- Screws into an air port and holds a plastic elbow that swivels by hand.
- Datum: port face; heights measured upward.
- Port: M5 x 0.8, threaded 4.7 mm deep. Sealing washer 0.5 mm thick, 7.8 mm outside, with a rubber centring lip of 4.1 mm bore.
- Elbow: 5.4 mm spigot down to 3.8, then a 4.1 mm nose to 1.8. An O-ring 4 x 1 sits on the nose.
- Retainer on the spigot: sprung ring of 0.5 mm wire, centred at 5.2, which opens to 6.0 mm outside.
- The elbow's 6.8 mm rim starts at 7.9.
- Air at 1.0 MPa lifts the elbow with 25 N.
- Tightened with a spanner at 1 to 1.5 N m.
- 75,000 a year.

Hexagon bar, 7 mm across flats, gives the spanner its grip without milling. Free-cutting brass C360 lets the lathe cut thread, bore and inner groove quickly.

The M5 stud reaches 3.5 mm into the port and engages about three turns. A 4.0 mm relief under the shoulder takes the washer's lip. With its 1.8 mm air way the relief keeps 10 mm² in tension. The 1.0 mm web between the shoulder and the pilot is weaker still: it has 12.6 mm² round the relief, but in shear, where brass yields at about 0.58 of its tensile stress. So the tightening torque needs a test.

The bore is 5.6 mm. Round the 4.1 mm nose it leaves 0.75 mm for the 1 mm cord, a squeeze of 25%. Its floor is at 2.3, and a 4.3 mm pilot below clears the nose.

The wire ring springs into a groove 6.0 mm across and 0.6 mm high. The upper flank is square to hold the 25 N. The lower one slopes, so the O-ring slides past it uncut. The wall at the groove is 0.5 mm on the flats.

The top ends at 7.7, just clear of the elbow's rim.

CAD program (build123d, mm):

```python
"""Elbow stud."""

from math import cos, radians, tan
from build123d import *

EDGE = 0.3  # lead-in of bores and spigots
LEAD_ANGLE = 30
PORT_THREAD = 5
GASKET = 0.5
STUD_TIP, STUD_RELIEF_D, STUD_RELIEF, STUD_CHAMFER, AIR_D = -3.5, 4, 1, 0.4, 1.8
SWIVEL_PLAY = 0.2
CORD_DEPTH = 0.75
ELBOW_HEX, ELBOW_HEX_TOP, STUD_TOP = 7, 6.9, 7.7
ELBOW_AXIS = 11.2
SPIGOT_D = 5.6
NOSE_D = SPIGOT_D - 2 * CORD_DEPTH
STUD_COLLAR_D, STUD_FLOOR, STUD_PILOT_AT = 6.7, 2.3, 1.5
SNAP_WIRE = 0.5
SNAP_AT = 5.2
SNAP_GROOVE = 0.6
SNAP_D = SPIGOT_D - SWIVEL_PLAY / 2


def half_section(*points):
    """The section of a round piece about Z, from (diameter, z) points."""
    with BuildSketch(Plane.XZ) as section:
        with BuildLine():
            Polyline(*[(d / 2, z) for d, z in points], close=True)
        make_face()
    return section.sketch


def lead(width):
    """Length of a seal's lead-in that opens by this width a side."""
    return width / tan(radians(LEAD_ANGLE))


def over_corners(flats):
    return flats / cos(radians(30))


def crown(flats):
    """Height of the 30 degree chamfer on a hexagon's corners."""
    return (over_corners(flats) - flats) / 2 * tan(radians(30))


def hexagon(flats):
    with BuildSketch() as outline:
        RegularPolygon(flats / 2, 6, major_radius=False)
    return outline.sketch


def stud_outline():
    """The M5 stud, from its tip to the sealing shoulder."""
    relief = GASKET - STUD_RELIEF
    return [(PORT_THREAD - 2 * STUD_CHAMFER, STUD_TIP), (PORT_THREAD, STUD_TIP + STUD_CHAMFER), (PORT_THREAD, relief),
            (STUD_RELIEF_D, relief), (STUD_RELIEF_D, GASKET)]


def snap_groove_outline():
    """The stud's groove for the wire ring: a square flank above, and below a ramp for the O-ring."""
    floor, top, bottom = SNAP_D + SNAP_WIRE, SNAP_AT + SNAP_GROOVE / 2, SNAP_AT - SNAP_GROOVE / 2
    return [(SPIGOT_D, top), (floor, top), (floor, bottom), (SPIGOT_D, bottom - lead((floor - SPIGOT_D) / 2))]


corner, bevel, pilot = over_corners(ELBOW_HEX), crown(ELBOW_HEX), NOSE_D + SWIVEL_PLAY
with BuildPart() as stud:
    revolve(half_section(
        (AIR_D, STUD_TIP), *stud_outline(), (ELBOW_HEX, GASKET), (corner, GASKET + bevel), (corner, ELBOW_HEX_TOP - bevel),
        (STUD_COLLAR_D, ELBOW_HEX_TOP), (STUD_COLLAR_D, STUD_TOP), (SPIGOT_D + 2 * EDGE, STUD_TOP), (SPIGOT_D, STUD_TOP - lead(EDGE)),
        *snap_groove_outline(), (SPIGOT_D, STUD_FLOOR), (pilot, STUD_FLOOR), (pilot, STUD_PILOT_AT), (AIR_D, STUD_PILOT_AT)), Axis.Z)
    extrude(hexagon(ELBOW_HEX), amount=ELBOW_AXIS, both=True, mode=Mode.INTERSECT)

result = stud.part
```
